We need 500,000 a year of a swinging arm that holds a floor robot's left wheel, motor and gears, in dust. Datum: the arm's pivot, and the plane on which the gears stand; outboard is positive. The inboard pivot is a 28.7 mm hole in a wall from -28.4 to -25.4 mm. A motor 24.4 mm across and 30.8 mm long lies on the pivot, inboard, with a nose 6.4 mm across and two M3 holes 17 mm apart. The wheel's axle is 53 mm behind, in a bush 11 mm across and 10 mm long; the wheel, 68 mm across, fills -23.4 to -2.4 mm, but is hollow toward the gears, in to -11 mm and out to a radius of 26.8 mm. Gear pins of 2 mm stand 12.3 mm behind and 7.7 above, and 29.9 behind and 2.4 below. The largest gears there have radii of 11.8 and 16.6 mm, and 18.9 on the axle. A lid with the outer pivot closes the gears at 9.4 mm. A spring pulls rearward with 16 N, 8.2 mm ahead, 30.4 above and 6.1 outboard. The wheel brings up to 42 N and 0.7 N m. The arm swings down by 30° between two stops: one 53 mm behind, 21.2 above and from 2.6 outboard, the other 9.7 behind and 22.5 to 24.5 above.

Gear centres, motor, inboard pivot and axle bush depend on one another, so one moulding holds them all. Glass-filled PA6 keeps the pin seats stiff.

A barrel round the motor doubles as the inboard pivot, 28.4 mm across. Its bore tapers from 25.1 mm at the mouth to about 24.6 at the motor's face, which gives the mould its draft. A 6.5 mm hole round the motor's nose centres it, with 0.05 mm to spare all round. The gear room has a floor and walls of 1.6 mm, which leaves 0.8 mm to the tyre.

The wheel's load acts 12.9 mm inboard. At the root of the 15 mm boss round the bush, 42 N × 11.3 mm gives 475 N mm, or about 2 MPa. The 1.6 mm floor round the boss is the weaker section: there the same moment gives at most 475 / (π × 7.5) = 20 N mm per mm, or 6 × 20 / 1.6² = 47 MPa, about half of the 100 MPa or so that damp glass-filled PA6 bears. The pins' seats are 0.02 mm under size, with a straight land at the far end.

The spring's lever ends in a pin with a nose that keeps the hook on. A window under the nose lets the mould form it without a slide. The inboard half of the mould forms the outside of the gear room's wall, except above the barrel's edge and the lever, where only the outboard half can. With the same lean as elsewhere, the wall would be undercut there by 0.1 mm, so it is 0.2 mm thicker at its foot and leans 0.6° the other way. Three bosses take the lid's screws.

The part in build123d (millimetres):

```python
"""Left gear case. The swinging arm: a barrel for the motor, the gear room, a boss for the axle and the spring's lever."""

import math
from build123d import *

DRAFT, FINE, LAND = 1.0, 0.6, 2.8  # draft unless told, and of the gear room, bosses and small bores; length of a seat without any
BIG_HOLE = 3.2
PILOT = 1.75
ARM = 53
CASE_X = 132.4
CASE_WALL = 1.6
CASE_ROOM = 9.4
BARREL_R = 14.2
WELL = (107, 145.6, -59.5, 45.5)
SPRING_X = 138.5
SPRING_R = 31.5
SPRING_LEAN = 15
PINION = 12
WHEEL_TEETH = 46
MODULES = (0.5, 0.7, 0.8)
SECOND_ANGLE = 186
PIN_D = 2
PIN_FOOT = -4.1
PIN_SEAT = PIN_D - 0.02
BUSH_D = 11
BUSH_L = 10
CASE_SCREWS = [(37, 18.4), (13, -13.9), (-9.6, -4.6)]
WHEEL_MOTOR = dict(d=24.4, length=30.8, nose=6.4, shaft=2, reach=6.6, pitch=17, screw=3, rpm=4500)  # size 370


def tan(degrees):
    return math.tan(math.radians(degrees))


def away(centre, distance, degrees):
    return (centre[0] + distance * math.cos(math.radians(degrees)), centre[1] + distance * math.sin(math.radians(degrees)))


def bearing(a, b):
    return math.degrees(math.atan2(b[1] - a[1], b[0] - a[0]))


def outline(*corners):
    """A sketch through corners (x, y) or (x, y, radius)."""
    points, runs = [Vector(c[0], c[1]) for c in corners], []
    for k, (here, corner) in enumerate(zip(points, corners)):
        radius = corner[2] if len(corner) > 2 else 0
        if not radius:
            runs.append([here])
            continue
        back, on = (points[k - 1] - here).normalized(), (points[(k + 1) % len(points)] - here).normalized()
        half = math.radians(back.get_angle(on)) / 2
        leg, middle = radius / math.tan(half), (back + on).normalized() * (radius / math.sin(half) - radius)
        runs.append([here + back * leg, here + middle, here + on * leg])
    edges = []
    for run, following in zip(runs, runs[1:] + runs[:1]):
        if len(run) == 3:
            edges.append(Edge.make_three_point_arc(*run))
        if (following[0] - run[-1]).length > 1e-6:
            edges.append(Edge.make_line(run[-1], following[0]))
    return Face(Wire(edges))


def rect(x0, x1, y0, y1, r=0, grow=0):
    (x0, x1), (y0, y1) = sorted((x0, x1)), sorted((y0, y1))
    r = r and max(r + grow, 0.3)
    return outline((x0 - grow, y0 - grow, r), (x1 + grow, y0 - grow, r), (x1 + grow, y1 + grow, r), (x0 - grow, y1 + grow, r))


def disc(at, d):
    return Face(Wire.make_circle(d / 2, Plane((at[0], at[1], 0))))


def discs(places, d):
    return [disc(at, d) for at in places]


def hull(*circles, grow=0):
    """The outline of a band drawn anticlockwise round circles (x, y, radius)."""
    circles = [(x, y, r + grow) for x, y, r in circles]
    pairs = list(zip(circles, circles[1:] + circles[:1]))
    leaves = [bearing(a, b) - math.degrees(math.acos((a[2] - b[2]) / math.dist(a[:2], b[:2]))) for a, b in pairs]
    edges = []
    for k, (a, b) in enumerate(pairs):
        sweep = (leaves[k] - leaves[k - 1]) % 360
        edges.append(Edge.make_three_point_arc(*(away(a, a[2], leaves[k - 1] + sweep * f) for f in (0, 0.5, 1))))
        edges.append(Edge.make_line(away(a, a[2], leaves[k]), away(b, b[2], leaves[k])))
    return Face(Wire(edges))


def prism(sketch, z0, z1, draft=DRAFT, plane=Plane.XY):
    """The sketch at z0, drawn to z1 and narrowing on its way by the draft."""
    solid = Solid.extrude(sketch.moved(Location((0, 0, z0))), (0, 0, z1 - z0))
    if draft:
        sides = [f for f in solid.faces() if abs(f.normal_at().Z) < 0.5]
        solid = solid.draft(sides, Plane((0, 0, z0), z_dir=(0, 0, z1 - z0)), draft)
    return solid.moved(plane.location)


def turned(profile, at=(0, 0), plane=Plane.XY):
    """A profile of corners (radius, z), revolved about an upright axis."""
    section = profile if isinstance(profile, Face) else outline(*profile)
    solid = Solid.revolve(section.moved(Plane.YZ.location), 360, Axis.Z)
    return solid.moved(plane.location * Location((at[0], at[1], 0)))


def pad(sketches, z0, z1, draft=DRAFT, plane=Plane.XY, mode=Mode.ADD):
    """Extrudes sketches from z0 to z1, with draft."""
    sketches = sketches if isinstance(sketches, list) else [sketches]
    add([prism(s, z0, z1, draft, plane) for s in sketches], mode=mode)


def pocket(sketches, z0, z1, draft=DRAFT, plane=Plane.XY):
    pad(sketches, z0, z1, draft, plane, Mode.SUBTRACT)


def spin(profile, at=(0, 0), plane=Plane.XY, mode=Mode.ADD):
    add(turned(profile, at, plane), mode=mode)


def bore(profile, at=(0, 0), plane=Plane.XY):
    spin(profile, at, plane, Mode.SUBTRACT)


def posts(places, d, foot, top, plane=Plane.XY):
    """Bosses that are d across at their free end."""
    pad(discs(places, d), top, foot, -FINE, plane)


def pilots(places, d, mouth, end, plane=Plane.XY):
    """Cored holes for thread-forming screws, with a lead-in and draft."""
    way, r = math.copysign(1, end - mouth), d / 2 + 0.04
    profile = [(0, mouth - way * 0.01), (r + 0.3, mouth - way * 0.01), (r, mouth + way * 0.3), (r - abs(end - mouth) * tan(FINE), end), (0, end)]
    add([turned(profile, at, plane) for at in places], mode=Mode.SUBTRACT)


def seats(places, d, mouth, end):
    """Bores for pins and bushes: a lead-in, draft, and a straight land at the far end."""
    way, r = math.copysign(1, end - mouth), d / 2
    drafted = max(abs(end - mouth) - LAND, 0)
    wide = r + drafted * tan(FINE)
    taper = [(wide, mouth + way * 0.3), (r, mouth + way * drafted)] if drafted > 1 else [(r, mouth + way * 0.3)]
    add([turned([(0, mouth - way * 0.01), (wide + 0.3, mouth - way * 0.01), *taper, (r, end), (0, end)], at) for at in places], mode=Mode.SUBTRACT)


def holes(places, d, z0, z1, plane=Plane.XY):
    pocket(discs(places, d), z0, z1, 0, plane)


def centres(module, teeth=WHEEL_TEETH, pinion=PINION):
    return module * (pinion + teeth) / 2


AXLE = (ARM, 0)
SECOND = away(AXLE, centres(MODULES[2]), SECOND_ANGLE)
REACH, NEAR, FAR = math.hypot(*SECOND), centres(MODULES[0]), centres(MODULES[1])
FIRST = away((0, 0), NEAR, bearing((0, 0), SECOND) + math.degrees(math.acos((NEAR ** 2 + REACH ** 2 - FAR ** 2) / (2 * NEAR * REACH))))
SPRING_PIN = away((0, 0), SPRING_R, 90 + SPRING_LEAN)


def motor_screws(motor, at, across):
    return [away(at, motor["pitch"] / 2, across + a) for a in (90, 270)]


WHEEL_MOTOR_TURN = bearing((0, 0), FIRST)
WHEEL_MOTOR_SCREWS = motor_screws(WHEEL_MOTOR, (0, 0), WHEEL_MOTOR_TURN)


def case_sketch(grow=0):
    return hull((0, 0, BARREL_R), (*SECOND, 18.8), (*AXLE, 21.2), (*FIRST, 14), grow=grow)


with BuildPart() as case:
    journal = WELL[0] + 0.3 - CASE_X
    pad(case_sketch(), CASE_ROOM, -CASE_WALL, FINE)
    pad(disc((0, 0), 2 * BARREL_R + 1.9), 0, journal, 0.8)
    pad(disc((0, 0), 2 * BARREL_R), journal, journal - 4.5, 0.8)
    pad(disc(AXLE, 15), -1, -BUSH_L, FINE)
    pad(discs([FIRST, SECOND], 4.8), -1, PIN_FOOT - 1.2, FINE)
    lever = hull((*away((0, 0), BARREL_R, 90 + SPRING_LEAN), 4), (*SPRING_PIN, 2.6))
    pad(lever, -CASE_WALL, 2.4, 0)
    # Above the barrel's edge and the lever, all ahead of x = 2.5, the mould's outboard half forms the wall's outside,
    # which there leans the other way; the 0.01 keeps the two walls' faces apart
    add(prism(case_sketch(0.01), CASE_ROOM, 0, -FINE) & prism(rect(-20, 2.5, -20, 25), -1, CASE_ROOM + 1, -5))
    # The spring's pin, with a nose that keeps the hook on, and a window under it
    on_pin, nose = Pos(*SPRING_PIN) * Rot(0, 0, SPRING_LEAN), SPRING_X - CASE_X + 1.2
    pad(disc(SPRING_PIN, 3.5), 2, nose + 1.4, FINE)
    pad(on_pin * rect(-2.4, 0, -0.9, 0.9), nose, nose + 1.4, 0)
    pocket(on_pin * rect(-3.5, -1.3, -1.1, 1.1), -CASE_WALL, nose, FINE)
    pocket(case_sketch(-CASE_WALL), CASE_ROOM, 0, FINE)
    pad(disc(FIRST, 4.4), 0, 1.7, 0)
    posts(CASE_SCREWS, 4.2, -0.5, CASE_ROOM)
    pocket(disc((0, 0), WHEEL_MOTOR["d"] + 0.7), journal - 4.5, -CASE_WALL, 0.55)
    holes([(0, 0)], WHEEL_MOTOR["nose"] + 0.1, -3, 1)
    holes(WHEEL_MOTOR_SCREWS, BIG_HOLE, -3, 1)
    bore([(0, 0.01), (BUSH_D / 2 + 0.3, 0.01), (BUSH_D / 2, -0.3), (BUSH_D / 2, -BUSH_L - 1), (0, -BUSH_L - 1)], AXLE)
    seats([FIRST], PIN_SEAT, 1.7, PIN_FOOT)
    seats([SECOND], PIN_SEAT, 0, PIN_FOOT)
    pilots(CASE_SCREWS, PILOT, CASE_ROOM, 0.5)

result = case.part
```
